Three riders sit side by side behind a chest-high front guard on a moving deck. They need something to hold on to, along the guard's whole width.

- Two short round stubs on top of the guard carry the rail. They are 1,356 mm apart, stand 20 mm high and have square-cut ends. They already lean toward the riders, and will be cut from the same stock as the rail.
- Riders sit at the middle and 466 mm to each side. Each may pull with 500 N, all at once.
- Hands must close round the rail without touching the guard.
- No sharp ends or corners within reach.
- One per ride, 60 a year.

A single bent tube gives a handhold without joints or ends. The shop's bender makes it with two equal bends.

Three pulls of 500 N put at most 750 × 678 − 500 × 466 = 275 N·m in the middle, if the ends give no help. A 28 × 2 mm tube has a section modulus of 992 mm³, so it sees 278 MPa. S355 carries that; a 22 × 2 mm tube would reach about 480 MPa. A hand also closes easily round 28 mm.

The bar's centre lies 140 mm from the guard along the lean, which leaves well over 100 mm for the hands. The bends have a 60 mm radius, so the corners are smooth to hold as well.

The legs end square at 20 mm, as the bender leaves them. They butt onto the stubs, which already have the lean, so the rail itself stays flat and simple to bend.

CAD program (CadQuery, mm):

```python
"""Grab rail."""

import cadquery as cq

GRAB_D = 28
GRAB_WALL = 2
GRAB_X = 678
GRAB_L = 140
GRAB_R = 60
GRAB_FOOT = 20

path = (
    cq.Workplane("XZ")
    .moveTo(-GRAB_X, GRAB_FOOT)
    .lineTo(-GRAB_X, GRAB_L - GRAB_R)
    .tangentArcPoint((-GRAB_X + GRAB_R, GRAB_L), relative=False)
    .lineTo(GRAB_X - GRAB_R, GRAB_L)
    .tangentArcPoint((GRAB_X, GRAB_L - GRAB_R), relative=False)
    .lineTo(GRAB_X, GRAB_FOOT)
)

result = (
    cq.Workplane("XY", origin=(-GRAB_X, 0, GRAB_FOOT))
    .circle(GRAB_D / 2)
    .circle(GRAB_D / 2 - GRAB_WALL)
    .sweep(path)
)
```
